The right arm of a serving robot is a hollow plastic cover, open on top for assembly. Design the lid that closes it. Guests see it from above, soup gets spilled on it, and someone may lean a hand on it with 100 N.

Measure from the arm's rear inboard corner. The arm is 299 mm long and 79 wide at the rear. The outboard edge runs straight forward. The inboard edge is straight for 93 mm, then closes in by 10 toward the front. The top falls forward at 11.1 degrees for 193 mm, then at 3.8 degrees. The opening is 48 x 274, starting 23 from the inboard edge and 12 from the rear. Two notches 26 wide, through which the arm's steel core drops in, cut right through the rim: inboard from 33 to 59 forward, and in front from 28 to 54 outboard of the corner. A round plate flat against the arm's inboard side closes the first and rises 8 above the lid. A plate faced with foam closes the second, level with the lid's top.

Foam tape 0.8 thick seats the lid all round. M3 rivet nuts sit 103 and 233 forward, 9 and 14 outboard of the corner. 120 right-hand lids a year.

The arm's top is two flat planes, so the lid can be one piece of sheet with a single bend of about 7 degrees. It is laser-cut from 2 mm 5052 and painted to match the arm. Guests brush past and lean on it, so the laser cuts the four corners with a radius of 2 mm. It leaves the edges sharp, and deburring breaks them all by 0.5 mm before painting, which the model leaves out.

It follows the arm's outline to the edge. The tape therefore gets the full width of the rim to seal on, less the 0.5 mm of the broken edge, and no plastic ledge shows from above. At the corners that takes the same 2 mm rounding on arm and tape, which is asked of the arm's designer: past a square corner 0.8 mm of plastic would show. Over the two notches the tape has nothing under it. In front the plate's foam seals against the lid's edge, whose rounded corners end 16 mm or more short of the notch. Inboard that edge only butts against the round plate, and by itself would let soup run in over 26 mm. Once the lid is screwed down, a bead of neutral-cure silicone, which spares paint and aluminium, therefore closes this joint for as far as lid and plate touch, about 50 mm; that passes the notch at both ends. The bead has to be cut before the lid comes off again. Outboard that rim is only 8 mm wide, too narrow for rivet nuts, so both screws go through 3.4 mm holes along the inboard side, where it is 16 or more at the screws. The tape holds the rest.

The opening is only 48 mm across, so 2 mm is enough for a hand: 100 N in the middle of a 50 mm wide strip gives 100 x 48 / 4 = 1,200 N mm, or 36 MPa. Over each notch the lid's edge rests on nothing, and the lid bridges the 26 mm from rim to rim: 100 x 26 / 4 = 650 N mm. Even on a strip only as wide as the front rim, 13 mm, that is 75 MPa, or at most 77 with its edges broken, less than half of the 160 MPa at which 5052-H32 may yield. The bend's inside radius is 2 mm, one sheet thickness.

The model, in CadQuery:

```python
"""Right arm lid, in the robot's coordinates: the arm's rear inboard corner lies at x = -281, y = 18, with the lid's top there at z = 814.
Forward is -y, outboard is -x. It is drawn as the left lid and mirrored."""

import cadquery as cq

CLEAR = {3: 3.4, 4: 4.5, 5: 5.5, 6: 6.6, 8: 9}  # clearance holes
ARM_X = 322
CORE_Z = 746
LID_T = 2
LID_CORNER = 2  # guests brush past; deburring also breaks all edges by 0.5 before painting, which isn't drawn
ARM_BACK, ARM_KNEE, ELBOW_Y = 18, -175, -281
ARM_TOP = [(ARM_BACK, 814), (ARM_KNEE, 776), (ELBOW_Y, 769)]
ARM_INNER = [(281, ARM_BACK), (281, -75), (291, ELBOW_Y)]
ARM_OUTER_X = 360
ARM_OUTER = [(ARM_OUTER_X, ELBOW_Y), (ARM_OUTER_X, ARM_BACK)]
LID_SCREWS = [(290, -85), (295, -215)]


def lid_plane(y):
    """The top of the lid at y."""
    (y0, z0), (y1, z1) = ARM_TOP[:2] if y > ARM_KNEE else ARM_TOP[1:]
    return cq.Plane((0, y, z0 + (z1 - z0) * (y - y0) / (y1 - y0)), (1, 0, 0), (0, z1 - z0, y0 - y1))


def make_left_arm_lid():
    """A kinked sheet with the lid's outline."""
    upper, lower = lid_plane(ARM_BACK).zDir, lid_plane(ELBOW_Y).zDir
    bisector = (upper + lower) * (1 / (1 + upper.dot(lower)))
    under = [(y - n.y * LID_T, z - n.z * LID_T) for (y, z), n in zip(ARM_TOP, (upper, bisector, lower))]
    sheet = (
        cq.Workplane("YZ")
        .polyline(ARM_TOP + under[::-1])
        .close()
        .extrude(2 * ARM_X)
        .edges(cq.selectors.NearestToPointSelector((ARM_X, *ARM_TOP[1])))
        .fillet(LID_T)
        .edges(cq.selectors.NearestToPointSelector((ARM_X, *under[1])))
        .fillet(2 * LID_T)
    )
    outline = (
        cq.Workplane("XY")
        .polyline([
            (ARM_INNER[0][0], ARM_BACK + 5),
            *ARM_INNER[1:],
            (ARM_INNER[2][0], ELBOW_Y - 5),
            (ARM_OUTER_X, ELBOW_Y - 5),
            (ARM_OUTER_X, ARM_BACK + 5),
        ])
        .close()
        .extrude(2 * CORE_Z)
    )
    lid = sheet.intersect(outline).faces("<Y or >Y").edges("not |X").fillet(LID_CORNER)
    for x, y in LID_SCREWS:
        lid = lid.cut(cq.Workplane(lid_plane(y)).center(x, 0).circle(CLEAR[3] / 2).extrude(-2 * LID_T))
    return lid


result = make_left_arm_lid().mirror("YZ")
```
